Nine M4 screws hold a guide rail onto an aluminium profile, and they need something stronger than aluminium to pull on. Please design that piece.

It lies loose in a slot under the rail and goes in from the profile's end. The slot has a 5.5 mm mouth and lips 1.3 mm thick; below the lips the room is 10.8 mm wide and 4 mm high. The profile is 563 mm long. Measured from its end, the first screw stands at 50 mm and the others follow at 60 mm pitch. The screw tips reach 3.5 mm below the lips. Each screw is tightened to 3 N m and must stay tight while the carriage rolls over it. The axis works indoors. We build 400 a year.

At 3 N m an M4 screw pulls about 3 / (0.2 × 0.004) = 3.75 kN. The screw tips allow 3.5 mm of thread, of which the lead-in and the screw's chamfered tip leave about 2.7. In mild steel that shears at about 3,750 / (π × 4 × 2.7 × 0.8) = 138 MPa, below S235's shear strength of about 215.

Bright flat bar 10 mm wide is stocked 3 and 4 mm thick, not 3.5, so the strip as drawn cannot be sawn from stock. Its thickness must change to 3 mm before it is made. The thread still holds over 3 − 0.3 = 2.7 mm, because the screw's chamfered tip then stands out below. The bar is then only sawn, drilled and tapped in a jig, then blackened. In the slot the strip has 0.8 mm of side play and 0.5 mm below, or 1 mm at the new thickness, enough to slide in over the whole length. Each side bears on 2.25 mm of lip.

One strip carries all nine threads, so a single push brings them under the rail's holes. It is 520 mm long, which leaves 20 mm beyond the first and last hole.

The model, in FreeCAD:

```python
"""Nut strip. y counts from its own end, which lies 30 mm inside the profile's end; its top, under the lips, is z = 0."""

import FreeCAD as App
import Part
from FreeCAD import Vector

LEAD_IN = 0.3  # chamfer of the tapped holes' mouths
RAIL_PITCH, RAIL_FIRST = 60, 50
RAIL_HOLES = [RAIL_FIRST + k * RAIL_PITCH for k in range(9)]
STRIP_W, STRIP_T, STRIP_L = 10, 3.5, 520
STRIP_START = (RAIL_HOLES[0] + RAIL_HOLES[-1] - STRIP_L) / 2


def turned(points):
    """A body of revolution about z from its (radius, z) outline."""
    outline = [Vector(r, 0, z) for r, z in points]
    face = Part.Face(Part.makePolygon(outline + outline[:1]))
    return face.revolve(Vector(0, 0, 0), Vector(0, 0, 1), 360)


def bore(d, depth, lead_in=0):
    """A flat-bottomed or through bore."""
    mouth = [(d / 2 + lead_in, 0), (d / 2, -lead_in)] if lead_in else [(d / 2, 0)]
    return turned([(0, 0), *mouth, (d / 2, -depth), (0, -depth)])


strip = Part.makeBox(STRIP_W, STRIP_L, STRIP_T, Vector(-STRIP_W / 2, 0, -STRIP_T))
hole = bore(4, STRIP_T, LEAD_IN)
strip = strip.cut([hole.translated(Vector(0, y - STRIP_START, 0)) for y in RAIL_HOLES])

result = strip
Part.show(result)
```
